One sheet of the stator core in a single-phase fan motor whose magnet turns outside it. A core is 26 sheets and 9.1 mm high; 13 million sheets are needed a year.

- Centre: glued on a tube of 6.6 mm diameter.
- Outside: a four-pole magnet ring with a bore of 16.8 mm, at 18,000 rpm. Keep at least 0.25 mm of air gap.
- Four coils, each of 28 turns of 0.25 mm wire, are wound in place by a needle, one to a pole.
- Flux: about 31 µWb a pole, reversing at 600 Hz.
- With no current the rotor must not rest where the coils give no torque, and it must always start the same way.
- The sheets must hold together as a stack before winding.
- The stack must fit its insulators one way up only.

Flux that reverses at 600 Hz calls for thin electrical steel; 26 sheets in 9.1 mm make it 0.35 mm. A progressive die punches and stacks them.

Each of the four teeth is 2.4 mm wide and carries 31 µWb / (2.4 x 9.1 mm) = 1.4 T. The ring round the bore is 1.18 mm wide and takes half that flux at the same density. The bore is 6.64 mm, for glue.

The shoes span 80 degrees, which leaves slot mouths of about 1.3 mm for the needle. Their outer radius grows from 7.5 to 8.1 mm, so the air gap narrows from 0.9 to 0.3 mm along each shoe. The magnet settles toward the narrow end, off the dead point and always to the same side. The shoes' backs slant by 0.3 mm, so a turned-over stack won't enter its insulators.

A half-sheared peg on each tooth, 0.15 mm high and 0.02 mm over its pit, locks sheet to sheet. With pegs on all 26 sheets, each core would also lock to the next one in the die. So in one sheet of every 26, the one at the pegs' end of the core, the die pierces the four locks right through as 0.8 mm holes; these still grip the pegs of the sheet below. The model gives the pegged sheet, or the pierced one when PIERCED is set to True.

The model, in CadQuery:

```python
"""Lamination."""

from math import cos, radians, sin
import cadquery as cq

TUBE_D = 6.6
TEETH = 4
SHEET_T = 0.35
RING_R, TOOTH_W, SHOE_R, SHOE_SPAN, CORE_R, PUNCH_R = 4.5, 2.4, 7, 80, 8.1, 0.2
GAP_TAPER = 0.6  # along each shoe; it parks the rotor 7 degrees past its dead point
SHOE_SKEW = 0.3  # the insulators follow the shoes' slanted backs, so the core fits them one way up only
LOCK_R, LOCK_D, LOCK_H, LOCK_GRIP = 6.5, 0.8, 0.15, 0.02  # half-sheared pegs lock each sheet into the next
CORE_BORE = TUBE_D + 0.04  # room for glue
PIERCED = False  # True gives the one sheet in 26 that has holes for locks


def polar(r, angle):
    a = radians(angle)
    return r * cos(a), r * sin(a)


def sector(inner, outer, span, rises=(0, 0)):
    """Part of a ring about +x; its inner and its outer edge may each rise by so much over a shoe's span."""
    inside, outside = ([polar(r + rise * angle / SHOE_SPAN, angle) for angle in (-span / 2, 0, span / 2)]
                       for r, rise in zip((inner, outer), rises))
    return (
        cq.Workplane("XY")
        .moveTo(*inside[0])
        .threePointArc(inside[1], inside[2])
        .lineTo(*outside[2])
        .threePointArc(outside[1], outside[0])
        .close()
    )


def star(hub_r, tooth_w, shoe):
    """A hub with four teeth, each ending in a shoe."""
    length = shoe.val().BoundingBox().xmax - 0.5
    tooth = cq.Workplane("XY").box(length, tooth_w, SHEET_T, centered=(False, True, False)).union(shoe)
    body = cq.Workplane("XY").circle(hub_r).extrude(SHEET_T)
    for i in range(TEETH):
        body = body.union(tooth.rotate((0, 0, 0), (0, 0, 1), i * 360 / TEETH))
    return body


def locks(diameter, z, height=LOCK_H):
    return (
        cq.Workplane("XY", origin=(0, 0, z))
        .polarArray(LOCK_R, 0, 360, TEETH)
        .circle(diameter / 2)
        .extrude(height)
    )


shoe = sector(SHOE_R, CORE_R - GAP_TAPER / 2, SHOE_SPAN, (SHOE_SKEW, GAP_TAPER)).extrude(SHEET_T)
blank = (
    star(RING_R, TOOTH_W, shoe)
    .edges("|Z")
    .fillet(PUNCH_R)
    .cut(cq.Workplane("XY").circle(CORE_BORE / 2).extrude(SHEET_T))
)
sheet = blank.union(locks(LOCK_D + LOCK_GRIP, SHEET_T)).cut(locks(LOCK_D, 0))
end_sheet = blank.cut(locks(LOCK_D, 0, SHEET_T))  # one in 26, at the pegs' end: it keeps each core off the next in the die

result = end_sheet if PIERCED else sheet
```
